Two gear sectors raise a toy robot's torso by its legs. One shaft joins sectors and legs, and carries them through a gear case in the middle.

Seen from the middle outward, the same on both sides:

- to 14.1 mm: a hub that turns in the case, with a hexagonal hole 5.04 mm across flats
- to 16.9 mm: a spacer with a 6.1 mm round hole
- to 28.7 mm: the sector, with the same hexagon as the hub
- from 29 to 38 mm: the ABS leg, with a hexagonal socket 4.93 mm across flats
- free space ends at 43 mm

The sectors bring at most 0.9 N m in all, over 90 degrees and back. The shaft goes in last, from one side, through all these holes, which will not be quite in line. It must not work loose. Dry indoor use. 100,000 a year.

The holes ask for a 5 mm hexagon, which is a stock size of drawn bar. I saw it to 76 mm, flush with both legs; no flats have to be cut.

The plastic sockets are the weak side of this joint, not the steel. With 0.45 N m in each leg, spread over six half faces of 1.44 × 7.6 mm behind the tapered tip, the pressure at the corners is about 14 MPa, which ABS can bear. If one side ever carried all 0.9 N m, the shaft would see about 38 MPa in torsion. C45 has ample reserve.

At its full 5 mm the bar is 0.07 mm larger than the leg sockets. Stock bar is drawn to h11, though, and may be 0.075 mm under size, which leaves no grip at all. It must therefore be ordered drawn to h9, at most 0.03 mm under size. Then at least 0.04 mm is left, so it stays put by its own grip and needs no clip.

Each end is turned to a cone of 30 degrees to the axis, down to 4.2 mm across. That is smaller than the tightest hexagon, so the tip finds each hole and brings the pieces into line as it is pushed through. Zinc plating keeps rust off.

CAD program (build123d, mm):

```python
"""Lift shaft."""

import math
from build123d import *

SIDES = (1, -1)  # left, right
HEXAGON, HEX_LEAD = 5, (2.1, 1.3)  # lift shaft across flats; end radius and length of its lead-in
LEG_BOSS_X = 38


def tan(degrees):
    return math.tan(math.radians(degrees))


with BuildPart() as shaft:
    with BuildSketch():
        RegularPolygon(HEXAGON / 2, 6, major_radius=False)
    extrude(amount=LEG_BOSS_X, both=True)
    r, long = HEX_LEAD
    with BuildSketch(Plane.XZ):
        Polygon(*[(u, way * (LEG_BOSS_X - v)) for way in SIDES for u, v in ((0, 0), (r, 0), (r + 2 * long * tan(30), 2 * long))[::way]], align=None)
    revolve(axis=Axis.Z, mode=Mode.INTERSECT)

result = shaft.part
```
